This part spaces the 22 rollers of a tapered roller bearing and keeps them on the inner ring when the outer ring is off. It carries no bearing load and should touch neither ring.

Take heights from the inner ring's back face. The roller axes lean 12.59° and meet the bearing's axis at height 131.71. Large ends are 131 mm from that point, 7.2 mm across; rollers are 13.5 mm long and taper 1.57° a side. The outer raceway is a cone at 14.17° to the same point, from height 4.5 to 19. The inner ring's ribs are 55.5 mm across up to height 3.7, and 46.7 from 17 to 19. That upper rib holds the rollers if they can move outward no more than 0.5 mm.

Above height 19 you have the space between a 45 mm spacer and a 60 mm bore, up to height 21. Gear oil, -40 to 120 °C, 500,000 a year.

Neighbouring rollers are only 0.88 mm apart, too little for a bar between their centres. So the wall lies outside the centres, as a 13.8° cone to the common apex, 0.75 mm clear of the outer raceway.

It is a pressing in 1.2 mm DC01, which stands hot gear oil. The windows are cut after drawing. Each is 6.6 mm wide at the large end, 0.6 less than its roller, and tapers with it. Coined guide faces at 25° leave 0.15 mm of play, so a roller moves out about 0.4 mm before the bars stop it. The ends leave about 0.2 mm.

At their narrow end the bars are 2.2 mm wide outside and 1.1 inside. The top turns inward as a flange with a 49.4 mm bore, 2.2 mm clear of the spacer and 1.35 of the rib. It ends at height 20, and the windows stop just short of its bend.

The model shows the cage closed. Pressed straight to that shape it couldn't be assembled: the rollers must move out about 0.8 mm to let the 46.7 mm rib pass, and the closed bars stop them at 0.4. So it is pressed with its bars 0.5 mm further out, which lets the rollers out about 1 mm, and closed to the modelled shape in a conical die once the rollers and the inner ring are in. Closing brings the bars together, so the windows are cut 0.14 mm wider than they end up. The die has a groove for each roller: they stand 0.75 mm proud of the closed bars, so a plain cone would press on them and never reach the bars.

The model, in CadQuery:

```python
"""Cage, as closed on the rollers and the inner ring; it is pressed with its bars 0.5 further out."""

from math import atan, cos, degrees, radians, sin, tan
import cadquery as cq

WIDTH = 19
CUP_BORE = 56.9
CUP_ANGLE = 14 + 10 / 60
ROLLERS = 22
ROLLER_D = 7.2
APEX = WIDTH + CUP_BORE / 2 / tan(radians(CUP_ANGLE))  # both raceways and all rollers point at this height
REACH = 131  # from the apex to the rollers' large ends
TAPER = degrees(atan(ROLLER_D / 2 / REACH))
ROLLER_ANGLE = CUP_ANGLE - TAPER
CAGE_ANGLE, CAGE_RIM, CAGE_TOP, CAGE_BORE = 13.8, 1.4, 20, 49.4
SHEET, CAGE_BEND = 1.2, 1.2  # the cage's thickness and inner bend radius
WINDOW, WINDOW_CORNER = 6.6, 0.5
WINDOW_FOOT, WINDOW_HEAD = 4, 17.8  # heights of a window's ends, which leave the roller 0.2 of play each
BEVEL, BAR_PLAY = 25, 0.15  # the guide face inside each bar, and the roller's play to it


def ray(z, angle):
    """The point (radius, height) of a line that leaves the apex at that angle."""
    return (APEX - z) * tan(radians(angle)), z


def cage_wall(z, inset=0):
    """The point of the cage's wall at that height, so far under its outside."""
    return ray(z, CAGE_ANGLE)[0] - inset / cos(radians(CAGE_ANGLE)), z


def window(out, width):
    """A window's outline, moved level so far out from the roller's axis."""
    height = (WINDOW_HEAD - WINDOW_FOOT) / cos(lean)
    outline = cq.Sketch().trapezoid(width, height, 90 - TAPER).vertices().fillet(WINDOW_CORNER)
    return outline.moved(cq.Location(cq.Vector(0, height / 2 - out * sin(lean), out * cos(lean))))


under, lean = CAGE_TOP - SHEET, radians(ROLLER_ANGLE)
knee, inner_knee = cage_wall(CAGE_TOP), cage_wall(under, SHEET)
foot, mouth = ray(WINDOW_FOOT, ROLLER_ANGLE)[0], (ROLLER_D + 2 * BAR_PLAY) / cos(radians(BEVEL))
throat = (mouth - WINDOW) / 2 / tan(radians(BEVEL)) / cos(lean)

# from the roller's axis outward: the bevelled guide faces, then the window
pocket = (
    cq.Workplane(cq.Plane((foot, 0, WINDOW_FOOT), (0, 1, 0), (cos(lean), 0, sin(lean))))
    .placeSketch(window(0, mouth), window(throat, WINDOW), window(ROLLER_D, WINDOW))
    .loft(ruled=True)
)

section = (
    cq.Sketch()
    .polygon(
        [
            cage_wall(CAGE_RIM),
            knee,
            (CAGE_BORE / 2, CAGE_TOP),
            (CAGE_BORE / 2, under),
            inner_knee,
            cage_wall(CAGE_RIM, SHEET),
            cage_wall(CAGE_RIM),
        ]
    )
    .vertices(cq.selectors.NearestToPointSelector((*knee, 0)))
    .fillet(CAGE_BEND + SHEET)
    .reset()
    .vertices(cq.selectors.NearestToPointSelector((*inner_knee, 0)))
    .fillet(CAGE_BEND)
    .reset()
)
cage = cq.Workplane("XZ").placeSketch(section).revolve(360, (0, 0, 0), (0, 1, 0))
cage = cage.cut(cq.Workplane("XY").polarArray(0, 0, 360, ROLLERS).eachpoint(pocket.val()))

result = cage
```
